Two lift-off covers close the ends of an extracted chemical box. Each cover is a flat painted steel sheet, 2.66 mm thick, held only by two screws 346 mm above the box's sill. We need a part on its inner face that stiffens the sheet and pulls its foot against the foam gasket.

Datum: the cover's inner face, and the sill's top edge.
- The box opening is 286 mm wide and reaches 430 mm up from the sill.
- The sill is 4.76 mm thick. With the gasket squeezed by its proper 1.7 mm, the sill's back lies 8.06 mm behind the cover.
- The box's floor is 18 mm below the sill's top.
- Inside, 90 mm of depth is free.

The operator lifts the cover by about 9 mm and takes it away, with no tool at the foot. Solvent vapour is possible. We need 20 a year.

The cover needs depth behind it and a catch at its foot, and one folded part can give both. I cut it from 1.9 mm DC01 and fold all four edges back 20 mm, which makes a shallow pan of 278 × 392 mm. That leaves 4 mm on each side in the opening, and 34 mm above for lifting off.

The catch grows out of the two side folds. Each runs on downward as a hook that reaches 8 mm below the sill's top, so a 9 mm lift frees it, and it still stays 10 mm above the floor. The hook's front edge lies 8.06 mm behind the cover, on the sill's back when the foam is squeezed correctly. Its lowest 4 mm slope back by 2 mm. As the cover is let down, this slope draws it onto the gasket.

The folds stop short of each corner, so the brake can bend all four. At 20 a year, laser and brake need no tooling.

CAD program (build123d, mm):

```python
"""Panel pan. Origin: the pan's middle, on the cover's inner face; y points up and z out of the box.
The sill's top edge lies at y = -200. PAN_Z and BOX_Z are heights over the workshop floor."""

from build123d import *

HALF = 642  # from the machine's middle to the cover's inner face
SHEET, GAP = 1.9, 0.5  # the pan's sheet; space between a fold's end and the next bend
PAN_W = 278
PAN_Z = (433, 825)
PAN_DEPTH = 20
HOOK_REACH = 8
BRACKET_T = 4.76
BOX_Z = 409
BOX_BAND = 20
FOAM_T = 5
FOAM_SQUEEZE = 1.7
BOX_HALF = HALF - FOAM_T + FOAM_SQUEEZE - BRACKET_T
Z = Vector(0, 0, 1)


def raise_sketch(sketch, z0, z1, at=Location(), mode=Mode.ADD):
    extrude(at * Pos(0, 0, z0) * sketch, amount=z1 - z0, dir=Plane(at).z_dir, mode=mode)


def prism(points, z0, z1, at=Location(), radius=0, mode=Mode.ADD):
    with BuildSketch() as section:
        Polygon(*points, align=None)
        if radius:
            fillet(section.vertices(), radius)
    raise_sketch(section.sketch, z0, z1, at, mode)


def fold(path, z0, z1, at=Location(), t=SHEET):
    """Sheet bent along a path; the metal lies to its left, and the inside radius is t."""
    outer = [Vector(p) for p in path]
    lefts = [Z.cross((b - a).normalized()) for a, b in zip(outer, outer[1:])]
    inner = [p + (a + b) * (t / (1 + a.dot(b))) for p, a, b in zip(outer, lefts[:1] + lefts, lefts + lefts[-1:])]
    with BuildSketch() as section:
        Polygon(*outer, *inner[::-1], align=None)
        for k in range(1, len(outer) - 1):
            turns_left = lefts[k - 1].cross(lefts[k]).Z > 0
            for corner, outside in ((outer[k], turns_left), (inner[k], not turns_left)):
                fillet(section.vertices().sort_by_distance(corner)[0], 2 * t if outside else t)
    raise_sketch(section.sketch, z0, z1, at)


def pan(w, h, depth):
    """Sheet of those half sizes under z = 0, with its four edges folded down."""
    fold([(w, -depth), (w, 0), (-w, 0), (-w, -depth)], 2 * SHEET + GAP - h, h - 2 * SHEET - GAP, Plane.XZ.location)
    fold([(h, -depth), (h, 0), (-h, 0), (-h, -depth)], 2 * SHEET + GAP - w, w - 2 * SHEET - GAP, Plane.YZ.location)


with BuildPart() as part:
    w, h = PAN_W / 2, (PAN_Z[1] - PAN_Z[0]) / 2
    pan(w, h, PAN_DEPTH)
    root, tip, throat = 2 * SHEET + GAP - h, BOX_Z + BOX_BAND - HOOK_REACH - sum(PAN_Z) / 2, BOX_HALF - HALF
    for x in -w, w - SHEET:  # each hook's slope draws the panel onto the gasket as it is let down
        prism([(root, throat), (tip + HOOK_REACH / 2, throat), (tip, throat - 2), (tip, -PAN_DEPTH), (root, -PAN_DEPTH)], x, x + SHEET, Plane.YZ.location)

result = part.part
```
